- Closes a pool robot from below, admits the dirty water and carries the filter bag.
- Datum: centre of the lid's underside, 22 mm above the pool floor; z up.
- Frame: opening 221 × 336 mm, with a ledge at z = 4.3. The bag's 1.5 mm felt hem seals under it.
- Bag: 199 × 286 mm inside; its 1 mm elastic is stretched over the lid's edge. Its two 3 mm wire hoops stand at x = ±84, y = ±134, ending at z = 4.
- Two rubber flaps, 126 mm long, seat at z = 10. Their screws lie at x = 90, y = 0, 50, 100 and at x = −90, y = 0, −50, −100; they reach 35 mm inward.
- Two latches with 7.3 mm bores turn under the lid at (0, ±138) and hold it to the frame.
- Flow 16 m³/h; 180 N of water when lifted.
- Chlorinated water.
- 20,000 a year.

Lifted out, the lid is a shallow tray hung from its two ends. Taken as a beam, 180 N × 333 mm / 8 gives 7.5 N m. A 3 mm plate alone would sag, so a rim and two long ribs rise 17 mm above it. They bring the stress to about 8 MPa, low for ABS. The rim also locates the bag.

Each flap covers a slot of 24 × 120 mm. Two slots pass 16 m³/h at 0.8 m/s. Their walls reach 10 mm down, to 12 mm above the floor, so the suction acts close to the dirt. They also rise 7 mm above the plate to form the flaps' seats, with a rib and three screw bosses beside each.

Tall bosses hold the hoops' feet 18 mm deep. Under the lid, a 7 mm pivot carries each latch and two pegs stop it at either end of its turn. All of this draws vertically, so one moulding does it without slides.

The model, in CadQuery:

```python
"""Bottom lid. Here z = 0 is the pool floor, so the brief's datum, the centre of the lid's underside, lies at z = 22."""

import cadquery as cq

WALL = 2.6
SLIM = 0.55  # degrees, on ribs, bores and long walls
COVE = WALL / 2
PILOT_M = 2.8
BOSS_M = 7.4
PILOT_S = 2.3
BOSS_S = 6.2
SCREW_LENGTH = 13
LID_X, LID_Y, LID_Z, LID_T, LID_RIM = 109, 166.5, 22, 3, 42
INTAKE_X, INTAKE_Y, INTAKE_W, INTAKE_L, INTAKE_TOP, NOZZLE_Z = 70, 50, 24, 120, 32, 12
LID_GATE = (INTAKE_X - INTAKE_W / 2 - 2.7, 0)
STRIP_X = 90
STRIP_PITCH = 50
WIRE_D = 3
WIRE_X = 84
WIRE_Y = 134
WIRE_FOOT = 26
BAG_T = 1.5
BAG_X = 101
BAG_Y = 144.5
ELASTIC_T = 1
TOGGLE_Y = 138
TOGGLE_T = 3.9
TOGGLE_PIVOT = 7
TOGGLE_TAIL = 8
TOGGLE_Z = LID_Z - ELASTIC_T - TOGGLE_T
STOP_D, STOP_REACH = 4, 17


def ends(*points):
    """The points, and the same points at the other end of the lid, half a turn away."""
    return [*points, *((-x, -y) for x, y in points)]


def oblong(points, x, y, r, root, tip, grow=0, draft=SLIM):
    """Rounded blocks from z = root to z = tip, from their half sizes; they narrow toward the tip."""
    return (
        cq.Workplane("XY", origin=(0, 0, root))
        .pushPoints(points)
        .rect(2 * (x - r), 2 * (y - r))
        .offset2D(r + grow)
        .extrude(tip - root, taper=draft)
    )


def rib(points, length, root, tip, thick, angle=0):
    """Drafted ribs centred on the points; the length is between the centres of their round ends."""
    return (
        cq.Workplane("XY", origin=(0, 0, root))
        .pushPoints(points)
        .slot2D(length + thick, thick, angle)
        .extrude(tip - root, taper=SLIM)
    )


def boss(points, d, root, tip, draft=SLIM):
    """Round bosses or core pins at the points, d across at the root."""
    return (
        cq.Workplane("XY", origin=(0, 0, root))
        .pushPoints(points)
        .circle(d / 2)
        .extrude(tip - root, taper=draft)
    )


def toggle_stops():
    """The two pegs that a toggle's tail meets, about its pivot."""
    beside = (TOGGLE_TAIL + STOP_D) / 2
    return [(-beside, -STOP_REACH), (STOP_REACH, beside)]


def make_bottom_lid():
    top = LID_Z + LID_T
    centre = [(0, 0)]
    rim = (BAG_X - BAG_T - 0.2, BAG_Y - BAG_T - 0.2, 5)
    slot = (INTAKE_W / 2, INTAKE_L / 2, 4)
    intakes = ends((INTAKE_X, INTAKE_Y))
    strips = ends(*[(STRIP_X, INTAKE_Y + k * STRIP_PITCH) for k in (-1, 0, 1)])
    wires = ends((WIRE_X, WIRE_Y), (WIRE_X, -WIRE_Y))
    toggles = ends((0, TOGGLE_Y))
    stops = ends(*[(x, TOGGLE_Y + y) for x, y in toggle_stops()])

    # the intakes, and long ribs that with the rim carry the water in the lifted robot
    part = (
        oblong(centre, *rim, top, LID_RIM)
        .cut(oblong(centre, *rim, LID_RIM, top, -2.4))
        .union(oblong(centre, LID_X, LID_Y, 5, LID_Z, top))
        .union(oblong(intakes, *slot, LID_Z, INTAKE_TOP, 2.4))
        .union(oblong(intakes, *slot, LID_Z, NOZZLE_Z, 2.4, 3))
        .union(rib(ends((30, 0)), 2 * (BAG_Y - 3.2), LID_Z + 1, LID_RIM, 2.2, 90))
    )

    # the inside corners in which walls stand on the floors
    above, below = (
        cq.selectors.BoxSelector((-BAG_X, -BAG_Y, z - 0.01), (BAG_X, BAG_Y, z + 0.01), boundingbox=True)
        for z in (top, LID_Z)
    )
    part = part.edges(above + below).fillet(COVE)

    # the seats of the flaps, bag supports and toggles
    part = (
        part.union(rib(ends((STRIP_X, INTAKE_Y)), INTAKE_L, LID_Z + 1, INTAKE_TOP, 1.8, 90))
        .union(boss(strips, BOSS_S, LID_Z + 1, INTAKE_TOP))
        .union(boss(wires, 8, LID_Z + 1, WIRE_FOOT + 18))
        .union(boss(toggles, BOSS_M, LID_Z + 1, LID_Z + 10.5))
        .union(boss(toggles, TOGGLE_PIVOT + 5, LID_Z, LID_Z - 0.5))
        .union(boss(toggles, TOGGLE_PIVOT, LID_Z, TOGGLE_Z))
        .union(boss(stops, STOP_D, LID_Z, TOGGLE_Z + 0.5))
        .union(rib([(0, y) for y in (-80, 0, 80)], 2 * (INTAKE_X - 18), LID_Z + 1, top + 12, 1.8))
    )

    # holes
    part = (
        part.cut(oblong(intakes, *slot, NOZZLE_Z, INTAKE_TOP, 0.1))
        .cut(boss(strips, PILOT_S, top - 0.5, INTAKE_TOP, draft=0))
        .cut(boss(wires, WIRE_D + 0.15, WIRE_FOOT, WIRE_FOOT + 18, draft=0))
        .cut(boss(wires, WIRE_D + 1.1, WIRE_FOOT + 18, WIRE_FOOT + 17.4, draft=45))
        .cut(boss(toggles, PILOT_M, TOGGLE_Z, TOGGLE_Z + SCREW_LENGTH, draft=0))
    )

    # a pad for the gate, beside a nozzle, where nothing bears
    return part.union(boss([LID_GATE], 5, LID_Z, NOZZLE_Z, draft=3))


result = make_bottom_lid()
```
